A machine's control panel turns on top of an upright that stands on a swinging arm. The datum is the arm's top face, on the upright's axis. The arm is 70 mm wide, of welded 3 mm steel, and has a 40 mm cable hole there. At 644 mm the upright meets the underside of a turned steel pivot with a 70 mm collar, whose plug, 61.8 mm in diameter, reaches 15 mm down inside. A cable bundle 14.5 mm thick runs up through the middle and must be free to twist. The panel weighs about 20 kg, and an operator may push it sideways with 200 N at 937 mm. Fifty a year, for an indoor workshop.

Cables inside and pushes from any side both call for a round tube. I saw it from S235 tube of 70 x 4 mm, 644 mm long, with square ends. The only other machining is a light cut inside the top end, where the bore is tight.

The outside matches the arm's width and the pivot's collar. The 62 mm bore takes the 61.8 mm plug with 0.2 mm of play, so the plug centres the pivot for welding. It also leaves the cables ample room to twist below the plug. The 0.2 mm holds only at nominal size: a wall 10% too thick takes 0.8 mm off the bore, and a welded tube may have a bead inside. So try the plug in each tube, and where it does not enter, bore the top 16 mm out to 62 mm. In a wide tube, line the collar up with the tube's outside before welding.

The push gives 200 x 937 = 187 N m at the foot. With a section modulus of 12,950 mm³ the stress is 14 N/mm², which is low for S235. Stiffness matters more to someone touching a screen: the tube's top moves by about 0.3 mm under that push. The tube is welded at both ends and then powder-coated.

The part in FreeCAD (millimetres):

```python
"""Post. The origin is on its axis, 363 mm below the arm's top face, so the tube starts at z = 363."""

import FreeCAD as App
import Part
from FreeCAD import Vector

ARM_W = 70
ARM_Z = (175, 363)
POST_WALL = 4
CONSOLE_Z = 1025
SWIVEL_WASHER = 3
POST_SPIGOT = dict(bore=24, collar=15, plug=15, thread=14)


def extent(span):
    return span[1] - span[0]


def disc(d, z):
    return Part.makeCylinder(d / 2, extent(z), Vector(0, 0, z[0]))


outside = ARM_W
inside = ARM_W - 2 * POST_WALL
z = (ARM_Z[1], CONSOLE_Z - SWIVEL_WASHER - POST_SPIGOT["collar"])

result = disc(outside, z).cut(disc(inside, z))
Part.show(result)
```
